A safety scanner stands out from the side of a pallet truck, and this part is used twice, as a roof above it and as a sole near the floor, to keep pallets, posts and feet off it. Taken from the scanner's upright axis, the scanner is 110 mm wide and reaches 53 mm outward; the 6 mm upright plate that carries the part has its outer face 52 mm inward of the axis from 67 mm on the fork side to 59 mm on the drive side, then steps out to 8 mm inward at 81 mm and runs on to 426 mm. The part may reach 65 mm outward at most, must bear 500 N from a foot at its outer edge, and 800 are needed a year.

Roof and sole need the same outline, so one flat plate serves as both. It is laser-cut from S235 and welded along the edge of the stepped plate, whose line its inner edge follows.

It reaches 58 mm out from the axis, 5 mm beyond the scanner, so a post touches steel first. On the fork side it ends 2 mm past the scanner. Toward the drive end the outer edge slopes back over 367 mm until it nearly meets the truck's side, so an obstacle slides off and doesn't catch. The outer corners have radii of 60 and 50 mm.

A foot's 500 N at the outer edge acts 110 mm from the carrying plate: 55 N m. The part is at least 116 mm wide there. At 5 mm thick that is 483 mm³ and 114 MPa, half the yield strength. The shelves are powder-coated with the plate they are welded to.

The part in CadQuery (millimetres):

```python
"""Side shelf: roof above the scanner and sole below it.

The origin is the truck's, not the scanner's: the scanner's upright axis stands at x = 219, y = -414.
+X runs toward the forks, -Y outward from the truck's side, and z = 0 is the plate's underside.
"""

import cadquery as cq

HALF = 400
MOUNT_X = -207
MOUNT_Y = 362
SHELF_T = 5

result = (
    cq.Workplane("XY")
    .polyline([
        (MOUNT_X, -HALF),
        (MOUNT_X, -HALF - 14),
        (160, -472),
        (276, -472),
        (276, 6 - MOUNT_Y),
        (156, 6 - MOUNT_Y),
        (134, -HALF),
    ])
    .close()
    .extrude(SHELF_T)
    .edges(cq.selectors.NearestToPointSelector((160, -472, SHELF_T / 2)))
    .fillet(60)
    .edges(cq.selectors.NearestToPointSelector((276, -472, SHELF_T / 2)))
    .fillet(50)
)
```
